Needed: 100,000 a year of the lever that holds the rotating cutter hub of a hand punch. All positions are from the main pivot, with +y toward the hub.

- Pivot pin: 7 mm. The lever turns on it between walls 14.4 mm apart. A spring coil 8.3 mm high surrounds the pin inside the lever.
- Hub: 28 mm across, 9.6 mm wide, axis at (8.8, 53.0). Its 15.9 mm axle has lips that bear outside, 14.4 mm apart.
- Handle rivet at (-3.9, -59.5): 6 mm shoulder, 5 mm tail, clamping 14 mm.
- Click spring, on the front: 0.8 mm thick, held by an M4 x 5 screw at (11.4, 16.2). Its 3.2 x 0.8 mm tip reaches the hub at (21.2, 52.4).
- 6 mm stop pins: at (-15.5, 11.0) when fully open, and at (17.2, -20.7) when fully shut.
- Cutter load, square to a 47 mm arm: 760 N, and 1,760 N in abuse.
- Dry indoor use.

The hub needs support on both sides, so the lever is one sheet folded into a channel. Its tail has a back; its front is two flat cheeks, 10 mm apart inside. That leaves 0.2 mm on each side of the hub.

The sheet is 2 mm C45, pierced, tapped and folded along two straight lines in a progressive die, then hardened and painted. It is tempered to 34 HRC because it carries a thread. At 1,760 N the neck, two walls 17 mm deep, carries 1,760 x 30 mm = 53 Nm, or about 270 MPa.

A collar inside the front cheek lengthens the M4 thread from 2 to 3.6 mm. A 3.6 x 4.2 mm window lets the click spring's tip through.

The outline also makes the stops: a shoulder meets the first pin when open, and a lobe meets the second when shut. The handle rivet's rear hole passes only its tail.

The model, in CadQuery:

```python
"""Turret lever."""

import cadquery as cq

PLAY = 0.2  # between walls, and on the diameter of a pivot
CENTRE = (4.4, -32.5, 0)
HUB_AT, SCREW_AT = (17, 51, 0), (13.8, 14.2, 0)
MAIN_D = 7
PIN_D = 6
PIN_TAIL = 5
TAIL_PLAY = 0.15
SHEET, BEND_R = 2, 4
NARROW = 14
TURRET_LEVER = -9
TURRET_BACK, TURRET_FOLD, FOLD_NOTCH = -16.4, (-12, -71), 13
TURRET_SIDE = [(-9.6, -6, 6), (-18.5, 8.05, 1.2), (-7.5, 8.05, 6), (-1.6, 13.6, 10), (1.9, 22, 12), (2.4, 36.5, 15), (-14.5, 58.2, 15.1), (18.3, 74.9, 15.1),
               (26.4, 46.8, 6), (19.3, 33, 20), (18.4, 5, 40), (11.2, -10.3, 10), (15.6, -26.2, 2), (5.3, -22.5, 4), (1.8, -30, 40), (-2.4, -49, 8),
               (3.6, -60, 6), (-4, -71, 3)]
HANDLE_LEAN = 4.5


def turn(axis, angle):
    """A turn about an axis through the origin."""
    return cq.Location((0, 0, 0), axis, angle)


Y, Z = (0, 1, 0), (0, 0, 1)
LEFT = cq.Location(CENTRE) * turn(Y, 180) * turn(Z, HANDLE_LEAN)
TAIL_PIN = (15.5, -27, 0)
LEFT_PIN = (LEFT * cq.Location(TAIL_PIN)).toTuple()[0]
HUB_BORE = 16
AXLE_PLAY = 0.1
AXLE_D = HUB_BORE - AXLE_PLAY
DETENT_ANGLE = -12
DETENT_R = 12.4
ON_DETENT = cq.Location(HUB_AT) * turn(Z, DETENT_ANGLE)
WINDOW = (3.6, 4.2, 0.8)
COLLAR_H = 1.6  # a collar inside the cheek lengthens the screw's thread
M4 = 4


def outline(corners):
    """A closed outline through corners (x, y, radius), ready to extrude."""
    points = [cq.Vector(x, y, 0) for x, y, _ in corners]
    face = cq.Face.makeFromWires(cq.Wire.makePolygon(points, close=True))
    for point, (_, _, r) in zip(points, corners):
        if r:
            corner = min(face.Vertices(), key=lambda v: (v.Center() - point).Length)
            face = face.fillet2D(r, [corner])
    return cq.Workplane("XY").add(face.outerWire()).toPending()


def within(point):
    """A point of the plan, in the lever's own frame."""
    return (turn(Z, -TURRET_LEVER) * cq.Location(point)).toTuple()[0]


def drill(at, d, depth):
    """A cutter for a hole, from the middle plane outwards."""
    return cq.Workplane("XY").pushPoints([at[:2]]).circle(d / 2).extrude(depth)


CORNERS = (-1, -1), (1, -1), (1, 1), (-1, 1)
TURRET_HUB = within(HUB_AT)
TURRET_PIN = within(LEFT_PIN)
TURRET_TAP = within(SCREW_AT)
TURRET_WINDOW = [(*within((ON_DETENT * cq.Location((DETENT_R + x * WINDOW[0] / 2, y * WINDOW[1] / 2, 0))).toTuple()[0])[:2], WINDOW[2])
                 for x, y in CORNERS]

# The wall is closed along the line where the bend begins
top, end = TURRET_FOLD
knee = TURRET_BACK + BEND_R + SHEET
flat = NARROW / 2 - BEND_R - SHEET
wall = (
    outline([(knee, top, 0), *TURRET_SIDE, (knee, end, 0)])
    .extrude(SHEET)
    .translate((0, 0, NARROW / 2 - SHEET))
)

# The bend begins in a V notch
bend = (
    cq.Workplane("XY", origin=(knee, 0, flat))
    .center(-(BEND_R + SHEET / 2), (top + end) / 2)
    .rect(SHEET, top - end)
    .revolve(90, (BEND_R + SHEET / 2, 0, 0), (BEND_R + SHEET / 2, 1, 0))
)
sections = []
for k in (-0.1, 0.2, 0.5, 0.8, 1.1):
    low, high = top - FOLD_NOTCH * (1 - k), top + FOLD_NOTCH
    section = cq.Workplane("XY").center(-(BEND_R + SHEET / 2), (low + high) / 2).rect(SHEET + 1, high - low).val()
    sections.append(section.moved(cq.Location((knee, 0, flat)) * turn(Y, 90 * k)))
bend = bend.cut(cq.Workplane(obj=cq.Solid.makeLoft(sections)))

web = (
    cq.Workplane("XY")
    .box(SHEET, top - FOLD_NOTCH - end, flat, centered=False)
    .translate((TURRET_BACK, end, 0))
)

half = wall.union(bend).union(web)
lever = half.union(half.mirror("XY"))

collar = (
    cq.Workplane("XY", origin=(0, 0, NARROW / 2 - SHEET))
    .pushPoints([TURRET_TAP[:2]])
    .circle((M4 + SHEET) / 2)
    .extrude(-COLLAR_H)
)
lever = lever.union(collar)

# Pivot and hub, through both walls
for at, d in ((0, 0), MAIN_D + PLAY), (TURRET_HUB, AXLE_D + PLAY):
    lever = lever.cut(cq.Workplane("XY").pushPoints([at[:2]]).circle(d / 2).extrude(NARROW, both=True))

# The holes of a shoulder rivet, in the front wall and in the rear one
lever = lever.cut(drill(TURRET_PIN, PIN_D + PLAY, NARROW))
lever = lever.cut(drill(TURRET_PIN, PIN_TAIL + TAIL_PLAY, -NARROW))

# Screw and detent window, in the front wall
lever = lever.cut(drill(TURRET_TAP, M4, NARROW))
lever = lever.cut(outline(TURRET_WINDOW).extrude(NARROW))

result = lever
```
